An operator's pendant hangs from a light boom that reaches across the plating tanks. At the boom's end a level tube carries the pendant further out. It lies lower than the boom, so that the cable can arch over it. This part joins the two.

- The boom is a 35 mm square tube that falls outward at 5.5°.
- The level tube is 25 mm square and lies directly below it.
- On this part's upright axis, the boom's underside is 45.1 mm above the level tube's upper face.
- The pendant hangs 298 mm further out. An operator may pull on it with 150 N, which bends this joint with 45 N m.
- Corrosive fumes; the inside should not stay open to them.
- 20 a year.

A short piece of tube between two tubes is simple to weld, and a seam all round each end closes it. The stub is 25 × 25 × 2 hollow section in S235, as wide as the level tube below, so its sides line up with that tube's sides. That tube's corners are rounded to 4 mm, so under the stub's two side walls a gap opens, from 0.5 mm at the inside of the wall to 4 mm at the outside. The weld must fill it flush with the sides; the load then passes through it from wall to wall.

It is 45.1 mm long on its axis. The lower end is cut square. The upper end is sawn at 5.5° to lie flat against the boom's underside; with a square cut, the gap on one side would be 25 × tan 5.5° = 2.4 mm, more than the wall is thick.

The pull on the pendant gives 45 N m / 1.2 cm³ = 38 MPa, so a 2 mm wall is ample. The stub is painted with the rest of the outrigger.

The model, in FreeCAD:

```python
"""Outrigger stub."""

import math
import FreeCAD as App
import Part
from FreeCAD import Vector

BOOM_H = 35
BOOM_Z = 2362
BOOM_KINK = 430
BOOM_DROOP = 5.5
TIP_W, TIP_H, TIP_WALL = 25, 25, 2  # cold-formed hollow section, corner radius 2 x wall
TIP_Z = 2186
STUB_X = 1477
STUB_L = BOOM_Z - (STUB_X - BOOM_KINK) * math.tan(math.radians(BOOM_DROOP)) - BOOM_H / 2 / math.cos(math.radians(BOOM_DROOP)) - TIP_Z - TIP_H / 2


def rounded_bar(w, h, radius, length):
    """A bar up from z = 0, centred on the z axis, with its long edges rounded."""
    bar = Part.makeBox(w, h, length, Vector(-w / 2, -h / 2, 0))
    return bar.makeFillet(radius, [e for e in bar.Edges if e.BoundBox.ZLength > length / 2])


length = STUB_L
end = -BOOM_DROOP

outer = rounded_bar(TIP_W, TIP_H, 2 * TIP_WALL, length + TIP_H)
inner = rounded_bar(TIP_W - 2 * TIP_WALL, TIP_H - 2 * TIP_WALL, TIP_WALL, length + TIP_H)
tube = outer.cut(inner)

waste = Part.makeBox(2 * TIP_W, 2 * TIP_H, 2 * TIP_H, Vector(-TIP_W, -TIP_H, 0))
waste.Placement = App.Placement(Vector(0, 0, length), App.Rotation(Vector(1, 0, 0), end))

result = tube.cut(waste)
Part.show(result)
```
